Two rotary encoder joints of a measuring arm meet in this part, one with a vertical axis and one with a horizontal axis; 20 a year are made. Take the middle of the horizontal axis as datum, z along it, y up. That joint's housing is 45.9 mm across from z = 23 to −10, then 43.9 to −24. The vertical axis stands at x = 40, z = 0; its housing comes from below, with a shoulder at y = −54 and a 43.9 mm end up to −40. A 4 mm keyway in its side faces −x. On that end lie an encoder board and cover, up to y = −35, held by three M2.5 screws on a 38 mm circle; they must come out with both joints in place. A 12 mm bush fixed in the cover hangs down to y = −50; two leads, up to 3 mm thick, leave above the cover toward −z. The next link's crank sweeps past from z = 24; its foot, 70 mm out from the horizontal axis, reaches back to z = −18, and stands at x = 70 when the arm lies level toward +x. Loads are about 30 N, but the two axes must not shift against each other.

The axes must keep their places, so both seats are cut in one block of 6061-T6, milled in four set-ups. Two bored pieces screwed together would add a joint that could creep.

The horizontal bore is 46 mm, stepping to 44 at z = −10, so the housing stops on a shoulder. Epoxy fills 0.05 mm all round. The hub's radius is 26 mm, which leaves 3 mm round the larger bore, and its front face at z = 23.5 clears the crank by 0.5. The block's side at x = 66 clears the crank's foot by 4.

The vertical seat is 44 mm, and the housing's shoulder lands on the block's underside. Above it a window, 46 x 18 mm, goes right through the block, so the board slides out sideways. It is that high because the cover's bush must first rise 10 mm to clear the housing; the leads leave through it too. Three 4.5 mm holes from above let a key reach its screws.

A 4 mm dowel, pressed in from the −x side at y = −46, enters the keyway and sets the angle. A 12 mm spot face gives its hole a flat start.

The model, in OpenSCAD:

```openscad
// Shoulder socket.

$fn = 96;
eps = 0.01;

SHOULDER_OFFSET = 40;
PIN_TIGHT = 0.03;  // the hole that holds a dowel is reamed so much under size, the smallest half as much
CLEAR_4 = 4.5;

CARTRIDGE_OD = 44;
CARTRIDGE_BODY = 46;
CARTRIDGE_LENGTH = 43;
CARTRIDGE_SHOULDER = 29;
CARTRIDGE_PCD = 38;
CARTRIDGE_KEY = 4;

BOARD_SCREWS = 60;
FIRST_TURN = 180;
BOARD_WINDOW = [46, 18];
// where the joints' first bearings start: the vertical one's at y = -83, the horizontal one's at z = 19
SWIVEL_Z = -83;
HINGE_Y = -19;
SOCKET_HALF = 26;
SOCKET_BACK = 23.5;
SOCKET_Z = [-54, -28];
SOCKET_KEY_Z = -46;
KEY_SPOT = 12;

offset = SHOULDER_OFFSET;
h = SOCKET_HALF;
mouth = SOCKET_Z[0];
floor_y = SOCKET_Z[1];
middle = SWIVEL_Z + CARTRIDGE_LENGTH + BOARD_WINDOW[1] / 2;

function polar(r, angle, at = [0, 0]) = at + r * [cos(angle), sin(angle)];

function circle_of(pcd, n, start = 0, at = [0, 0]) =
    [for (k = [0 : n - 1]) polar(pcd / 2, start + 360 * k / n, at)];

// The taut line round circles [x, y, radius].
module outline(circles) {
    hull()
        for (c = circles)
            translate([c[0], c[1]]) circle(r = c[2]);
}

// Holes that enter at z and run down from there.
module holes(points, d, z, depth) {
    for (p = points)
        translate([p[0], p[1], z - depth]) cylinder(d = d, h = depth + eps);
}

// A bored seat with its lead-in.
module seat(d, z, depth, at = [0, 0]) {
    holes([at], d, z, depth);
    translate([at[0], at[1], z - 0.5])
        cylinder(r1 = d / 2, r2 = d / 2 + 0.5 + eps, h = 0.5 + eps);
}

// The plane whose normal points outward from the z axis at this angle; its y is z.
module radial(angle) {
    rotate([90, 0, angle + 90]) children();
}

// The plane at y, its normal toward -y: its x is x, its y is z.
module across(y) {
    translate([0, y, 0]) rotate([90, 0, 0]) children();
}

module slot(length, width) {
    hull()
        for (side = [-1, 1])
            translate([side * (length - width) / 2, 0]) circle(d = width);
}

difference() {
    translate([0, 0, -h])
        linear_extrude(h + SOCKET_BACK)
            outline([
                [0, 0, h],
                [offset - h + 4, mouth + 4, 4],
                [offset + h - 4, mouth + 4, 4],
                [offset + h - 4, floor_y + 3, 4]
            ]);

    holes([[0, 0]], CARTRIDGE_OD, h, 2 * h + eps);
    seat(CARTRIDGE_BODY, SOCKET_BACK, SOCKET_BACK + HINGE_Y + CARTRIDGE_SHOULDER);

    // the board slides out through a window, and a key reaches its screws from above
    across(mouth) seat(CARTRIDGE_OD, 0, middle - mouth, [offset, 0]);
    translate([offset, middle, -h - eps])
        linear_extrude(2 * h + 2 * eps)
            slot(BOARD_WINDOW[0], BOARD_WINDOW[1]);
    across(middle)
        holes(circle_of(CARTRIDGE_PCD, 3, BOARD_SCREWS + FIRST_TURN, [offset, 0]), CLEAR_4, 0, h - middle);
    radial(FIRST_TURN) {
        holes([[-SOCKET_KEY_Z, 0]], KEY_SPOT, 2 * h - offset, h);
        holes([[-SOCKET_KEY_Z, 0]], CARTRIDGE_KEY - PIN_TIGHT, h - offset, h / 2);
    }
}
```
